You are linking a small servo to a control surface on a model aircraft; there are two links per aircraft, 100,000 a year.

At the servo end is an arm 1.2 mm thick with a 0.9 mm hole, chamfered by 0.3 mm at both mouths, 6 mm from the servo's axis. It swings 45° each way. The servo's gear tower, 3.55 mm in radius about that axis, begins 2.1 mm from the arm's middle plane.

At the other end is a pin 39.6 mm away, on a lever 11 mm long whose plane is offset by 2.2 mm, on the side away from the tower. A plastic clevis holds the pin. Its 3.5 mm barrel has a 0.7 mm plain bore and ends 8.5 mm short of the pin. The surface's neutral must adjust by 10° each way. A stalled servo gives 45 N·mm, and so up to 11.9 N in the link at full swing, where the sloping link's line passes 3.79 mm from the servo's axis.

Spring wire of 0.8 mm turns freely in the arm's hole. Between its ends it buckles at π² × 190,000 × 0.020 / 39.6² = 24 N, against 11.9 N.

A Z-bend hooks it into the arm without any fastener and makes the 2.2 mm offset. That offset bends the wire: 11.9 × 2.2 / 0.050 = 524 MPa, which soft wire would not stand but hard-drawn 301 does. The bends have a 1.6 mm radius. The tail ends 0.8 mm past its bend, because at full swing it passes the gear tower by only about 0.5 mm.

The far end carries a rolled thread, 0.9 mm with 0.225 mm pitch, which forms its own mate in the clevis. One turn shifts the surface by 1.2°. The thread is 8 mm long and ends 2 mm beyond the barrel at neutral, so 2 mm of travel each way gives the 10°.

The model, in CadQuery:

```python
"""Pushrod."""

import math
import cadquery as cq

SERVO_Y = -39.5
SERVO_Z = -1.9
ARM_R = 6
HORN_R = 11
LEVER_WALL = 1.2
ROD_D = 0.8
ROD_BEND_R = 1.6
ROD_TAIL = 0.8  # the Z-bend's tail is short, so that it passes the servo's gear tower with the elevon fully up
CLEVIS_FORK = 8.5
ROD_THREAD_D = 0.9
ROD_THREAD = 8
ROD_TRIM = 2  # the rod stands this far into the fork; as much each way sets the elevon by 10 degrees
LEVER_X = -ROD_BEND_R - LEVER_WALL / 2
ROD_RISE = ARM_R - SERVO_Z - HORN_R
ROD_LENGTH = math.hypot(SERVO_Y, ROD_RISE)
ROD_END = ROD_LENGTH - CLEVIS_FORK + ROD_TRIM


def pushrod_form():
    """A Z-bend through the servo's arm at y = 0, and a straight run to the thread for the clevis."""
    return (
        cq.Workplane("XY")
        .moveTo(2 * LEVER_X, -ROD_BEND_R - ROD_TAIL)
        .line(0, ROD_TAIL)
        .tangentArcPoint((ROD_BEND_R, ROD_BEND_R))
        .line(LEVER_WALL, 0)
        .tangentArcPoint((ROD_BEND_R, ROD_BEND_R))
        .line(0, ROD_END - ROD_BEND_R)
        .wire()
    )


def make_pushrod():
    rod = (
        cq.Workplane("XZ", origin=(2 * LEVER_X, -ROD_BEND_R - ROD_TAIL, 0))
        .circle(ROD_D / 2)
        .sweep(pushrod_form())
    )
    thread = (
        cq.Workplane("XZ", origin=(0, ROD_END, 0))
        .circle(ROD_THREAD_D / 2)
        .extrude(ROD_THREAD)
    )
    return rod.union(thread)


result = make_pushrod()
```
